Starboard frame side for a seawater vehicle, twelve yearly. It stands at z = 0 and guards floats up to z = 915, x = -697 to 700 (x forward, z up). M8 screws enter from outside, heads sunk:

- Floor, z 38: x -602 to 433 every 172.5; 562
- Shelf, z 260: 264, 644
- Deck, z 499: -668, -514, -362, -205, 109, 232
- Bow deck, z 600: 392, 536, 677
- Bulkheads, x -174, 75: z 577, 733
- Rail, z 68: -184, -135, 33, 82
- Others: (-619,76), (185,99), (-685,724), (272,548), (-515,724), (333,78), (670,528), (-644,296), (-654,194)

Anode, M6: (-295,602), (-251,602).

Spare holes for M6, plain: (-527,68), (177,128), (431,98), (476,68), (528,109), (595,109), (242,223), (623,223).

Dowel pins, 8 mm, project 10: z 38: -520, 480; z 499: -590, 170; z 600: 330, 610.

A 290 x 56 x 10 lifting beam, corners 8, centred (-49.5,688), lifts 7.1 kN. A 182 mm jet exits outward and aft at 35° to x, centred (51,376) at the plate's inner face. Ties hold a tether near (-205,277).

Polypropylene is lighter than water and doesn't corrode, so a large guard costs no buoyancy. I rout it from 20 mm plate, from both sides.

Three windows and a slot open the side. The middle window lets the slanting jet out: its 182 mm spreads to about 317 mm along the plate, from x = -108 to 210 at the inner face. Through the plate it moves 20 / tan 35° = 29 mm aft, so it leaves the outer face from -137 to 181, still inside the window. The pillar aft of it takes the tether's ties. The outer edges are rounded by 3 mm.

Plastic threads would be poor here, so all screws pass through. M8 heads and their washers sit in 17 mm seats, 9.6 mm deep.

The lifting beam lies in a pocket 10 mm deep and bears along its top edge: 7,100 / (274 x 10) = 2.6 MPa. The screws needn't carry the lift.

Each fore dowel pin has a round 8.1 mm hole. Each aft pin has a level slot, 8.1 x 10 mm, which takes up drilling error and thermal growth while still fixing the height. Both are 11 mm deep and blind.

The model, in build123d:

```python
"""Starboard plate. x runs forward and y up (the brief's z); z runs outward, from the inner face at 0 to the outer face at 20."""

import math
from build123d import *

Z = Vector(0, 0, 1)
CLEAR = {3: 3.4, 4: 4.5, 5: 5.5, 6: 6.6, 8: 9, 10: 11}
WASHERS = {5: (5.3, 10, 1), 6: (6.4, 12, 1.6), 8: (8.4, 16, 1.6), 10: (10.5, 20, 2)}  # ISO 7089: bore, outside, thickness
HEIGHT = 925
PLATE = 20
SIDE_OUTLINE = [(-668, 0, 55), (606, 0, 40), (710, 360, 900), (710, HEIGHT, 105), (-330, HEIGHT, 1200), (-708, 878, 70), (-708, 170, 500)]
SIDE_WINDOWS = [
    [(-600, 97, 55), (-318, 97, 60), (-222, 300, 450), (-218, 485, 55), (-628, 485, 50), (-628, 290, 600)],
    [(-240, 97, 55), (135, 97, 60), (245, 300, 400), (255, 485, 55), (62, 485, 25), (62, 640, 55), (-160, 640, 50), (-162, 280, 350)],
    [(262, 153, 50), (562, 153, 50), (620, 330, 600), (632, 586, 55), (320, 586, 50), (318, 320, 300)]]
SIDE_SLOT, SIDE_EDGE = (-264, 570, 128, 22), 3
SPARE_HOLES = [(-527, 68), (177, 128), (431, 98), (476, 68), (528, 109), (595, 109), (242, 223), (623, 223)]
RECESS, RECESS_D, SEAT_D = 8, 15, 17  # for the heads of M8 screws: in metal, and on a washer in plastic
FLOOR_Z, SHELF_Z, DECK_Z, BOW_Z = 28, 250, 489, 590  # undersides
DECK_X = (-695, 390)
BOW_X = (262, 700)
FLOOR_SCREWS = [-602 + 172.5 * k for k in range(7)] + [562]
DECK_SCREWS, BOW_SCREWS, SHELF_SCREWS = (-668, -514, -362, -205, 109, 232), (392, 536, 677), (264, 644)
PEG_D, PEG_IN, FLOOR_PEGS, DECK_PEGS, BOW_PEGS = 8, 10, (-520, 480), (-590, 170), (330, 610)  # dowel pins that locate floor and decks in the side plates
PEG_HOLE, PEG_SLOT, PEG_DEPTH = PEG_D + 0.1, 10, PEG_IN + 1  # each fore pin has a round hole there, and each aft pin a level slot as wide
STERN_SCREW = 724
STEP_SCREW = 548
BEAM_SCREW = (-619, 76)
BULKHEAD_X, BULKHEAD_T, BULKHEAD_SCREWS = (-174, 75), 15, (577, 733)
BAY = (BULKHEAD_X[0] + BULKHEAD_T / 2, BULKHEAD_X[1] - BULKHEAD_T / 2)
BAY_MID = sum(BAY) / 2
LIFT_BEAM = (290, 56, 10)
LIFT_BEAM_Z = 688
LIFT_BEAM_PLAY = 0.2
TIE_AT = (-515, 724)
ANODE_SCREWS = (-295, -251)
ANODE_Z = 602
RAIL_SCREWS = (-184, -135, 33, 82)
RAIL_Z = 68
TRIM_SCREW = (185, 99)
LEAD_SCREW, LAMP_SCREW, AFT_SCREW, GUIDE_SCREW = (333, 78), (670, 528), (-644, 296), (-654, 194)


def belt(*wheels):
    """The face inside a belt laid anticlockwise round wheels (x, y, r); a negative r is a hollow, 0 a corner."""
    wheels = [a for a, b in zip(wheels, wheels[1:] + wheels[:1]) if math.dist(a, b) > 1e-6]
    runs, edges = [], []
    for (ax, ay, ar), (bx, by, br) in zip(wheels, wheels[1:] + wheels[:1]):
        heading = math.atan2(by - ay, bx - ax) + math.asin(max(-1, min(1, (ar - br) / math.hypot(bx - ax, by - ay))))
        out = Vector(math.sin(heading), -math.cos(heading))
        runs.append((Vector(ax, ay) + out * ar, Vector(bx, by) + out * br, Vector(math.cos(heading), math.sin(heading))))
    for (start, end, heading), (following, _, _) in zip(runs, runs[1:] + runs[:1]):
        if (end - start).length > 1e-4:
            edges.append(Edge.make_line(start, end))
        if (following - end).length > 1e-4:
            edges.append(Edge.make_tangent_arc(end, heading, following))
    return Face(Wire(edges))


def outline(corners):
    """The face inside corners (x, y), or (x, y, r) where they are rounded."""
    if sum(a[0] * b[1] - b[0] * a[1] for a, b in zip(corners, corners[1:] + corners[:1])) < 0:
        corners = corners[::-1]
    wheels = []
    for before, corner, after in zip(corners[-1:] + corners[:-1], corners, corners[1:] + corners[:1]):
        here, r = Vector(*corner[:2]), sum(corner[2:])
        back, on = (Vector(*before[:2]) - here).normalized(), (Vector(*after[:2]) - here).normalized()
        centre = here + (back + on) * (r / abs(on.cross(back).Z)) if r else here
        wheels.append((centre.X, centre.Y, math.copysign(r, on.cross(back).Z)))
    return belt(*wheels)


def oblong(x0, x1, y0, y1, r=0):
    return outline([(x0, y0, r), (x1, y0, r), (x1, y1, r), (x0, y1, r)])


def holes(points, along, *steps):
    """Cuts holes from the points; each step is (diameter, depth)."""
    with Locations(*[Plane(p, z_dir=along) for p in points]):
        for d, depth in steps:
            Cylinder(d / 2, depth, align=(Align.CENTER, Align.CENTER, Align.MIN), mode=Mode.SUBTRACT)


def on(points, z):
    return [(p[0], p[1], z) for p in points]


def recessed(points, top, through=PLATE, metal=False):
    """Holes for M8 screws whose heads lie in the top or the bottom face."""
    holes(on(points, through * top), -Z if top else Z, (CLEAR[8], through), (RECESS_D, RECESS) if metal else (SEAT_D, RECESS + WASHERS[8][2]))


ON_FLOOR = [(x, FLOOR_Z + PLATE / 2) for x in FLOOR_SCREWS] + [(x, SHELF_Z + PLATE / 2) for x in SHELF_SCREWS] + [BEAM_SCREW, TRIM_SCREW]
ON_MAIN_DECK = [(x, DECK_Z + PLATE / 2) for x in DECK_SCREWS] + [(DECK_X[0] + PLATE / 2, STERN_SCREW), (BOW_X[0] + PLATE / 2, STEP_SCREW)]
ON_BOW_DECK = [(x, BOW_Z + PLATE / 2) for x in BOW_SCREWS]
ON_LIFT_FRAME = [(x, z) for x in BULKHEAD_X for z in BULKHEAD_SCREWS]
INTO_METAL = ON_LIFT_FRAME + [TIE_AT, LEAD_SCREW, LAMP_SCREW, AFT_SCREW]
INTO_PLASTIC = [(x, RAIL_Z) for x in RAIL_SCREWS]
AFT_PEGS, FORE_PEGS = zip(*[[(x, z + PLATE / 2) for x in xs] for xs, z in ((FLOOR_PEGS, FLOOR_Z), (DECK_PEGS, DECK_Z), (BOW_PEGS, BOW_Z))])


def lift_beam_outline(play=0):
    """Its top edge bears: the play lies below it and at its ends, with only a quarter as much above."""
    length, height, _ = LIFT_BEAM
    return oblong(BAY_MID - length / 2 - play, BAY_MID + length / 2 + play, LIFT_BEAM_Z - height / 2 - play, LIFT_BEAM_Z + height / 2 + play / 4, 8)


with BuildPart() as p:
    extrude(outline(SIDE_OUTLINE), PLATE)
    for window in SIDE_WINDOWS:
        extrude(outline(window), PLATE, mode=Mode.SUBTRACT)
    x, z, length, width = SIDE_SLOT
    extrude(oblong(x - length / 2, x + length / 2, z - width / 2, z + width / 2, width / 2), PLATE, mode=Mode.SUBTRACT)
    fillet(p.edges().group_by(Axis.Z)[-1], SIDE_EDGE)
    recessed(ON_FLOOR + ON_MAIN_DECK + ON_BOW_DECK + INTO_METAL + INTO_PLASTIC + [GUIDE_SCREW], True)
    holes([(x, ANODE_Z, PLATE) for x in ANODE_SCREWS], -Z, (CLEAR[6], PLATE), (13, 6 + WASHERS[6][2]))
    holes(on(SPARE_HOLES, 0), Z, (CLEAR[6], PLATE))
    extrude(lift_beam_outline(LIFT_BEAM_PLAY), LIFT_BEAM[2], mode=Mode.SUBTRACT)
    holes(on(FORE_PEGS, 0), Z, (PEG_HOLE, PEG_DEPTH))
    with BuildSketch():
        with Locations(*AFT_PEGS):
            SlotOverall(PEG_SLOT, PEG_HOLE)
    extrude(amount=PEG_DEPTH, mode=Mode.SUBTRACT)

result = p.part
```
